- The last rigid skin piece of a robot fish's tail. It covers a servo joint and the tail fin's root, and floods.
- Datum: the joint's axis; x aft, z up.
- Body: half width 27, z = -70 to 68 at x = 8; 15, -39 to 41 at x = 55. A loose ring follows at x = 56.
- Lip ahead ends at x = -5; swing ±30°.
- Fin blade: upright steel strip 0.76 thick on the centre plane, z = -14 to 18, running aft from x = 30.
- Metal block on the blade's left, x = 21 to 43, with M3 threads at x = 36, z = -6 and 10. Its recess for the blade opens to the right, from x = 29, z = -15 to 19.
- Dorsal and anal fin keys: 12 × 7 × 5 mm, at x = 37 in back and belly.
- A soft skirt's barbed foot, 4 mm long, snaps into the front rim at x = -3.5.
- Load: 2 N m about the axis. 100 a year.

There is no room here for webs and tabs, but the blade already has two screws into its block. I let the shell share them. A solid pad on the right reaches in to the blade, from x = 31 to the rear end and z = -12 to 16, inside the block's recess. Each screw then clamps shell, blade and block together, in a 7.5 mm sunk hole that a driver reaches from outside.

The piece is printed in resin, standing on its ball, then sealed and painted; at 100 a year a mould with these undercuts would not pay. Its ball has a 26.5 mm radius and the walls are 2.2 mm.

The rear is closed by an end wall with a slot for the blade. The front rim is 4 mm thick for 5.5 mm, to carry the skirt's groove. Pads in back and belly hold the fin sockets, and a 3 mm hole in the crown vents air.

CAD program (FreeCAD, mm):

```python
"""Fourth tail shell. Here x runs from the fish's snout, and the joint's axis, the brief's datum, stands at x = 540; z is the same."""

import math
import FreeCAD as App
import Part
from FreeCAD import Vector

SIDES = (-1, 1)
SKIN = [(0, 3, 36, 43), (5, 11, 24, 47), (15, 18, 4, 51), (30, 26, -18, 55), (50, 34, -39, 60), (75, 42, -57, 65), (105, 48, -69, 70),
        (150, 52, -79, 76), (200, 54, -87, 83), (260, 54, -94, 89), (310, 53, -97, 91), (355, 50, -98, 92), (420, 44, -96, 91),
        (485, 36, -90, 86), (520, 31, -82, 78), (548, 27, -70, 68), (575, 21, -52, 54), (595, 15, -39, 41), (612, 9, -32, 35)]
FULLNESS = 2.2  # of the sections; 2 would be an ellipse
SHELL_WALL = 2.2
SCALE_FIRST, SCALE_PITCH, SCALE_ROWS, SCALE_BULGE = 176, 26, 7, 13
SCALE_CUT = (1.6, 0.6)
VENT_D = 3
LEAD_IN = 0.3  # chamfer where a part is pushed in
JOINTS = [(336, 35, 50, 16.5, 0.18), (400, 35, 46.5, 18.5, 0.22), (476, 35, 37, 11.5, 0.2), (540, 30, 26.5, 3.5, 0.08)]
AXES, RIMS = [j[0] for j in JOINTS], [j[0] - j[3] for j in JOINTS]
LIP_AHEAD, LIP_STEP = 5, 3.2
TAIL_RINGS = (596, 604, 612)
SHELL_VENTS = [None, 12, 3, 4.5]  # from each axis
SKIRT_FLARES = [60, 43, 40, 31]  # from that angle ahead of the beam it runs straight on, so that it meets the case at a slant
FOOT_IN, FOOT_L, FOOT_BARB, FOOT_PLAY = (1.5, 3), 4, 0.45, 0.05  # its foot lies that far inside the ball, in a groove of the rim
COLLAR_IN, COLLAR_L = 4, 5.5  # the rim is that thick, for that length
REBATE_X = 29
BLADE_T = 0.76
BLADE_Z = (-14, 18)
BLADE_SCREW_X = 36
BLADE_SCREW_Z = (-6, 10)
BLADE_SEAT = 6.5
BLADE_PAD_X, BLADE_PAD_Z = REBATE_X + 2, (BLADE_Z[0] + 2, BLADE_Z[1] - 2)  # the shell's pad on the blade
FIN_ROOT_T = 5
KEY_BARB = 0.7
KEY_PLAY = 0.1
TANG_BARE = 1.5
TANG_SLOT = 1.1
RIDGE_FINS = {"Dorsal": 2, "Anal": 1}  # the size that each fin's root follows
END_KEY_X, END_KEY, END_TANG_L, END_PAD = 577, (12, 7), 8, (17, 6, 10)  # barbed keys of the fins' ends; length and depth; the shell's pad
TANG_X, TANG_L = 504, 36


def along(rows, x):
    """The sizes at x, on smooth curves through the rows that never overshoot them."""
    k = min(max(sum(r[0] <= x for r in rows) - 1, 0), len(rows) - 2)
    rate = lambda i, c: (rows[i + 1][c] - rows[i][c]) / (rows[i + 1][0] - rows[i][0])

    def slope(i, c):
        p, q = rate(max(i - 1, 0), c), rate(min(i, len(rows) - 2), c)
        return 2 * p * q / (p + q) if p * q > 0 else 0

    h = rows[k + 1][0] - rows[k][0]
    t = (x - rows[k][0]) / h
    return tuple((1 + 2 * t) * (1 - t) ** 2 * rows[k][c] + t * (1 - t) ** 2 * h * slope(k, c) + t * t * (3 - 2 * t) * rows[k + 1][c]
                 + t * t * (t - 1) * h * slope(k + 1, c) for c in (1, 2, 3))


def skin(x):
    return along(SKIN, x)


def inside(size, wall):
    """The sizes of the room within a wall."""
    def room(x):
        slopes = [b - a for a, b in zip(size(x - 0.5), size(x + 0.5))]
        return tuple(v + way * wall * math.hypot(1, s) for v, way, s in zip(size(x), (-1, 1, -1), slopes))
    return room


def spot(size, x, turn, side=-1):
    """A point of the section at x: turn is 0 on the back and 180 on the belly."""
    w, low, high = size(x)
    s, c = math.sin(math.radians(turn)), math.cos(math.radians(turn))
    r = (abs(s) ** FULLNESS + abs(c) ** FULLNESS) ** (-1 / FULLNESS)
    return Vector(x, side * w * r * s, (low + high) / 2 + (high - low) / 2 * r * c)


def outward(size, x, turn, side=-1):
    across = spot(size, x, turn + 0.5, side) - spot(size, x, turn - 0.5, side)
    lengthwise = spot(size, x + 0.3, turn, side) - spot(size, x - 0.3, turn, side)
    return across.cross(lengthwise).normalize() * -side


def spline(points, start, finish):
    """The cubic spline through the points, one unit of parameter apart, with these derivatives at its ends."""
    n = len(points) - 1
    shares, parts = [0.0], [start]
    for i in range(1, n):
        share = 1 / (4 - shares[-1])
        parts.append(((points[i + 1] - points[i - 1]) * 3 - parts[-1]) * share)
        shares.append(share)
    d = [finish]
    for i in range(n - 1, -1, -1):
        d = [parts[i] - d[0] * shares[i]] + d
    third = 1 / 3
    poles = [points[0], points[0] + d[0] * third]
    poles += [points[i] - ((points[i + 1] - points[i]) * 3 - d[i] * 2 - d[i + 1]) * third for i in range(1, n)]
    poles += [points[n] - d[n] * third, points[n]]
    curve = Part.BSplineCurve()
    curve.buildFromPolesMultsKnots(poles, [4] + [1] * (n - 1) + [4], [float(i) for i in range(n + 1)], False, 3)
    return curve.toShape()


def section(size, x):
    step = size(x)[0] * math.pi / 12
    return Part.Wire([spline([spot(size, x, 15 * k, s) for k in range(13)], Vector(0, s * step, 0), Vector(0, -s * step, 0))
                      for s in SIDES])


def loft(wires, ruled=False):
    return Part.makeLoft(wires, True, ruled, False, 8)


def body(size, x0, x1, step=12, crowd=1):
    """The solid from x0 to x1; crowd above 1 sets the sections closer at the front."""
    count = max(round((x1 - x0) / step), 3)
    return loft([section(size, x0 + (x1 - x0) * (k / count) ** crowd) for k in range(count + 1)])


def chisel(size, path, cut, side):
    """The tool for a line in the skin along path, a list of (x, turn)."""
    width, depth = cut
    points, rings = [spot(size, x, turn, side) for x, turn in path], []
    for k, (x, turn) in enumerate(path):
        out = outward(size, x, turn, side)
        aft = (points[min(k + 1, len(path) - 1)] - points[max(k - 1, 0)]).cross(out).normalize() * side
        corners = [points[k] - out * depth] + [points[k] + out * (depth / 2) + aft * (s * 0.75 * width) for s in SIDES]
        rings.append(Part.makePolygon(corners + corners[:1]))
    return loft(rings)


def round_girth(x, share):
    """The turn at that share of the way from the back to the belly."""
    points = [spot(skin, x, 5 * k) for k in range(37)]
    run = [0]
    for a, b in zip(points, points[1:]):
        run.append(run[-1] + (b - a).Length)
    s = abs(share) * run[-1]
    k = min(sum(r <= s for r in run) - 1, 35)
    return math.copysign(5 * (k + (s - run[k]) / (run[k + 1] - run[k])), share)


def scale_edges():
    """The rear edge of each scale of one flank, as (x, turn); every other row stands half a pitch further aft."""
    edges = []
    for row in range(SCALE_ROWS):
        for tip in range(SCALE_FIRST - SCALE_PITCH * 3 // 2 + row % 2 * SCALE_PITCH // 2, TAIL_RINGS[0] + SCALE_PITCH, SCALE_PITCH):
            reach = 0.9 if tip < AXES[2] else 0.85  # short of the scales ahead
            arc = [(tip - SCALE_BULGE * u * u, (row + u) / SCALE_ROWS) for u in (reach * k / 12 for k in range(-12, 13))]
            edges.append((row, [(x, round_girth(min(x, TAIL_RINGS[0]), share)) for x, share in arc]))
    return edges


def scales(size, within):
    """Tools for the scales' edges, as far as they lie where within(point) holds."""
    tools = []
    for row, edge in scale_edges():
        runs = [[]]
        for x, turn in edge:
            if within(spot(size, x, turn)):
                runs[-1].append((x, turn))
            elif runs[-1]:
                runs.append([])
        for run in (r for r in runs if len(r) > 4):
            count = max(len(run) // 4, 2)
            path = [run[round(k * (len(run) - 1) / count)] for k in range(count + 1)]
            tools += [chisel(size, path, SCALE_CUT, s) for s in (SIDES if row else (-1,))]
    return tools


def ball_size(k):
    """Sizes of the ball about joint k, and of the flare in which its skirt ends."""
    axis, _, radius, *_ = JOINTS[k]
    _, low, high = skin(axis - LIP_AHEAD)
    mid, half = (low + high) / 2, (high - low) / 2 - LIP_STEP

    def size(x):
        ahead = (axis - x) / radius
        turn = min(math.asin(min(ahead, 1)), math.radians(SKIRT_FLARES[k]))
        share = (1 - ahead * math.sin(turn)) / math.cos(turn)
        return radius * share, mid - half * share, mid + half * share
    return size


def shell_size(k):
    """Sizes of the shell behind joint k: a ball under the lip ahead, a slight waist where that lip sweeps, then the skin."""
    axis, swing, radius, nose, slant = JOINTS[k]
    rows = [(x, *ball_size(k)(x)) for x in (axis - (nose + 3) * n / 4 for n in range(4, -1, -1))]
    _, _, low, high = rows[-1]
    swept = math.radians(swing + 2) - math.atan(slant) - math.asin(LIP_AHEAD / radius)
    waist = axis + radius * math.sin(swept)
    w, waist_low, waist_high = skin(waist)
    rows.append((waist, min(w, radius * math.cos(swept)), max(low - 2.5, waist_low), min(high + 2.5, waist_high)))
    rows += [(x, *skin(x)) for x in range(round(waist) + 18, TAIL_RINGS[-1], 9)]
    return lambda x: along(rows, x)


def rim_size(k, inset):
    """Sizes of the front rim of the shell behind joint k, moved in by inset."""
    w, low, high = ball_size(k)(RIMS[k])
    return w - inset, low + inset, high - inset


def rim_plug(k, *steps):
    """A solid through copies of that rim; each step is (distance behind it, inset)."""
    return loft([section(lambda x: rim_size(k, inset), RIMS[k] + behind) for behind, inset in steps], ruled=True)


def skirt_foot(k, play=0):
    """The barbed ring at a skirt's root; with play, its groove."""
    outer, inner, barb_x, end = FOOT_IN[0] - play, FOOT_IN[1] + play, FOOT_L / 2 - play, FOOT_L + 4 * play
    foot = rim_plug(k, (-play, outer), (barb_x, outer)).fuse(rim_plug(k, (barb_x, outer - FOOT_BARB), (end, outer + LEAD_IN)))
    return foot.cut(rim_plug(k, (-1, inner), (end + 1, inner)))


def slab(x, y, z):
    return Part.makeBox(x[1] - x[0], y[1] - y[0], z[1] - z[0], Vector(x[0], y[0], z[0]))


def peg(d, start, way, length):
    return Part.makeCylinder(d / 2, length, Vector(*start), Vector(*way))


def fin_key(length, depth, play=0, out=4):
    """A barbed root along x that enters toward -y; with play, its socket."""
    neck, barb = FIN_ROOT_T / 2 + play, depth * 0.55 - play
    half = [(out, neck), (-barb, neck), (-barb, neck + KEY_BARB), (-barb - 0.6, neck + KEY_BARB), (-depth - play, neck - KEY_BARB)]
    corners = [Vector(-length / 2 - play, y, z) for y, z in half + [(y, -z) for y, z in half[::-1]]]
    return Part.Face(Part.makePolygon(corners + corners[:1])).extrude(Vector(length + 2 * play, 0, 0))


def key_socket(length, depth, tang_l):
    """Room for a barbed key and for the bare end of its tang."""
    half = tang_l / 2 + KEY_PLAY
    return fin_key(length, depth, KEY_PLAY, 8).fuse(
        slab((-half, half), (-depth - TANG_BARE - 2 * KEY_PLAY, 0), (-TANG_SLOT / 2, TANG_SLOT / 2)))


def ridge_seat(name, k):
    """Where the end key of the dorsal or anal fin enters shell k; y points outward, the same way for all of a fin's tangs."""
    column = RIDGE_FINS[name]
    z0, z1 = (shell_size(2)(TANG_X + s * TANG_L / 2)[column] for s in SIDES)
    angle = math.degrees(math.atan2(z1 - z0, TANG_L)) + 180 * (column == 1)
    return App.Placement(Vector(END_KEY_X, 0, shell_size(k)(END_KEY_X)[column]),
                         App.Rotation(Vector(1, 0, 0), 90) * App.Rotation(Vector(0, 0, 1), angle))


k = 3

axis, rim = AXES[k], RIMS[k]
size = shell_size(k)
end, collar = TAIL_RINGS[0], rim + COLLAR_L
(pad_l, pad_depth, pad_w), keys = END_PAD, [ridge_seat(name, k) for name in RIDGE_FINS]
pads = [slab((-pad_l / 2, pad_l / 2), (-pad_depth, 6), (-pad_w / 2, pad_w / 2)).transformed(p.toMatrix()) for p in keys]
holes = [key_socket(*END_KEY, END_TANG_L).transformed(p.toMatrix()) for p in keys] + [skirt_foot(k, FOOT_PLAY)]
pads.append(slab((axis + BLADE_PAD_X, end), (BLADE_T / 2, 30), BLADE_PAD_Z))
holes.append(slab((end - 4, end + 1), (-0.7, BLADE_T / 2), (BLADE_Z[0] - 0.3, BLADE_Z[1] + 0.3)))
holes += [peg(d, (axis + BLADE_SCREW_X, y, z), (0, 1, 0), 30) for z in BLADE_SCREW_Z for d, y in ((3.4, 0), (7.5, BLADE_SEAT))]
holes.append(peg(VENT_D, (axis + SHELL_VENTS[k], 0, 60), (0, 0, 1), 40))

room = body(inside(size, SHELL_WALL), collar, end - SHELL_WALL, 4, 1.3)
room = room.fuse(rim_plug(k, (-1, COLLAR_IN), (collar - rim + 0.5, COLLAR_IN)))
room = room.cut(pads)

shell = body(size, rim, end, 4, 1.3).cut(room)
shell = shell.cut(holes).removeSplitter()


def under_fin(p):
    return abs(p.y) < 7 and any((p - key.Base).Length < pad_l for key in keys)


def free(p):
    return (collar < p.x < end - 4 and not under_fin(p)
            and not (abs(p.z - 2) < 17 and abs(p.x - axis - BLADE_SCREW_X) < 9))


result = shell.cut(scales(size, free))
Part.show(result)
```
